This is the lower part of a three-phase choke's magnetic core, carrying three coils at 80 mm pitch and 1.5 mWb peak at 50 Hz in each limb, or 2.2 mWb in overload. Measured from the middle of its lower edge, the coils rest 38 mm up, the air gap inside each coil starts at 91.5 mm, and three M8 bolts in 9.8 mm tubes pass through at 20 mm height, under the limbs, squeezing it with 6 kN each. The coil bores leave 41 mm across, narrowed to 40 mm by ribs that wedge on the limb, and 46 mm in depth for each limb, an M6 earth screw enters from the rear 39 mm left of the middle and 17 mm up with about 11 mm of thread, and 2,000 are needed a year.

Alternating flux would drive eddy currents through solid steel, so the part is about 86 sheets of 0.5 mm M400-50A. That is about 170,000 sheets a year, enough for a stamping die that also interlocks them.

Limbs of 40 x 45 mm fit the bores. With 96% steel, the overload flux gives 2.2 / 1.73 = 1.3 T there and about 1.35 T in the 38 mm yoke, or up to 1.6 T in the sheets that the earth screw's hole cuts to 32 mm, short of saturation. The yoke is 200 mm long, ending flush with the outer limbs, and the limbs rise 53.5 mm from it.

The 10.5 mm bolt holes clear the tubes and sit under the limbs, where the limb above gives the flux extra width. The earth thread is tapped into the finished stack, 15 mm deep in a 20 mm hole, so one screw reaches many sheets.

The part in FreeCAD (millimetres):

```python
"""E stack."""

import FreeCAD as App
import Part
from FreeCAD import Vector

LIMB, PITCH, YOKE, STACK = 40, 80, 38, 45
LIMB_H = 53.5
CORE_L = 2 * PITCH + LIMB
CORE_Z = 2  # clear of the mounting plate
BOLT_HOLE, BOLT_UP = 10.5, 20  # above the yoke's lower edge
STUD_D = 6
STUD_X = 39
STUD_Z = 19
TAP_DRILL, DRILL_DEPTH, TAP_DEPTH = 5, 20, 15
E_TAP = Vector(-STUD_X, STACK / 2, STUD_Z - CORE_Z)

yoke = Part.makeBox(CORE_L, STACK, YOKE, Vector(-CORE_L / 2, -STACK / 2, 0))
limbs = []
holes = []
for x in (-PITCH, 0, PITCH):
    limbs.append(Part.makeBox(LIMB, STACK, YOKE + LIMB_H, Vector(x - LIMB / 2, -STACK / 2, 0)))
    holes.append(Part.makeCylinder(BOLT_HOLE / 2, STACK + 2, Vector(x, -STACK / 2 - 1, BOLT_UP), Vector(0, 1, 0)))
core = yoke.multiFuse(limbs).removeSplitter()

# tapped hole in the back
holes.append(Part.makeCylinder(TAP_DRILL / 2, DRILL_DEPTH, E_TAP, Vector(0, -1, 0)))
holes.append(Part.makeCylinder(STUD_D / 2, TAP_DEPTH, E_TAP, Vector(0, -1, 0)))
for hole in holes:
    core = core.cut(hole)

result = core.removeSplitter()
Part.show(result)
```
